A robot's 1.4 kg head nods on an 8 mm ground axle, and this part carries one side of it there, together with a gear that must slip at 2.8 N m when a hand forces the head. Measured outward from the gear's inner face, a bearing's inner ring ends at -5 mm, with about 1.4 mm of 14 mm shims against it, and the 6 mm wide gear of 15.1 mm bore runs between two 1 mm linings of 30 mm outside diameter. Outside these come the head's 2.28 mm cheek and a 4.76 mm ring, both with 15.24 mm holes that have a flat 6.62 mm off centre and must turn with the part, then a disc spring of 14.2 mm bore, 1.6 mm high at 400 N, and two 7 mm M14 x 1 nuts; 300 a year are needed.

Everything here is clamped in one stack, so the part is a flanged, threaded sleeve, turned from C45 bar with its 8.02 mm bore made for a close fit on the axle.

Room for the flange is tight: between shims and lining only about 2.6 mm remain, and it takes 2.5. That is enough. The spring's 400 N acts some 4 mm outside the sleeve, which bends the flange to about 35 MPa. At 30 mm across it backs the whole lining, and its inner face bears on the shims.

The sleeve is 15 mm under the gear, full round, so the gear can slip. A milled flat starts at 6.5 mm, just before the cheek, and turns cheek and ring with the sleeve. The end steps down to 14 mm for the thread, from inside the ring outward, which leaves the nuts room to tighten. At 31 mm the sleeve ends 1.4 mm beyond the second nut.

CAD program (CadQuery, mm):

```python
"""Nod clutch hub."""

import cadquery as cq

GAUGE_13 = 2.28
PLATE_T = 4.76
FINE_EDGE = 0.3  # lead-in chamfers
FACE_WIDTH = 6
SHAFT_D = 15
SHAFT_FLAT = 14
CLUTCH_D = 30
FRICTION_T = 1
RING_T = PLATE_T
RING_LAP = 3
NOD_AXLE_D = 8
NOD_DISC_Z = -3.5
NOD_CLUTCH_L = 31

CHEEK_Z = FACE_WIDTH + FRICTION_T  # the yoke's cheeks begin here
NOD_RING_Z, NOD_FLAT_Z = CHEEK_Z + GAUGE_13, CHEEK_Z - 0.5
NOD_THREAD_Z = NOD_RING_Z + RING_T - RING_LAP
NOD_BORE = NOD_AXLE_D + 0.02

# The (r, z) corners of the hub, with the free edges broken
profile = [
    (NOD_BORE / 2 + FINE_EDGE, NOD_DISC_Z),
    (CLUTCH_D / 2 - FINE_EDGE, NOD_DISC_Z),
    (CLUTCH_D / 2, NOD_DISC_Z + FINE_EDGE),
    (CLUTCH_D / 2, -FRICTION_T - FINE_EDGE),
    (CLUTCH_D / 2 - FINE_EDGE, -FRICTION_T),
    (SHAFT_D / 2, -FRICTION_T),
    (SHAFT_D / 2, NOD_THREAD_Z),
    (14 / 2, NOD_THREAD_Z),  # M14 x 1 on its end
    (14 / 2, NOD_CLUTCH_L - FINE_EDGE),
    (14 / 2 - FINE_EDGE, NOD_CLUTCH_L),
    (NOD_BORE / 2 + FINE_EDGE, NOD_CLUTCH_L),
    (NOD_BORE / 2, NOD_CLUTCH_L - FINE_EDGE),
    (NOD_BORE / 2, NOD_DISC_Z + FINE_EDGE),
]

# The flat that drives the clutch's pressure rings
clutch_flat = (
    cq.Workplane("XY")
    .box(5, SHAFT_D, NOD_CLUTCH_L - NOD_FLAT_Z, centered=(False, True, False))
    .translate((SHAFT_FLAT - SHAFT_D / 2, 0, NOD_FLAT_Z))
)

hub = (
    cq.Workplane("XZ")
    .polyline(profile)
    .close()
    .revolve(360, (0, 0, 0), (0, 1, 0))
    .cut(clutch_flat)
)

result = hub
```
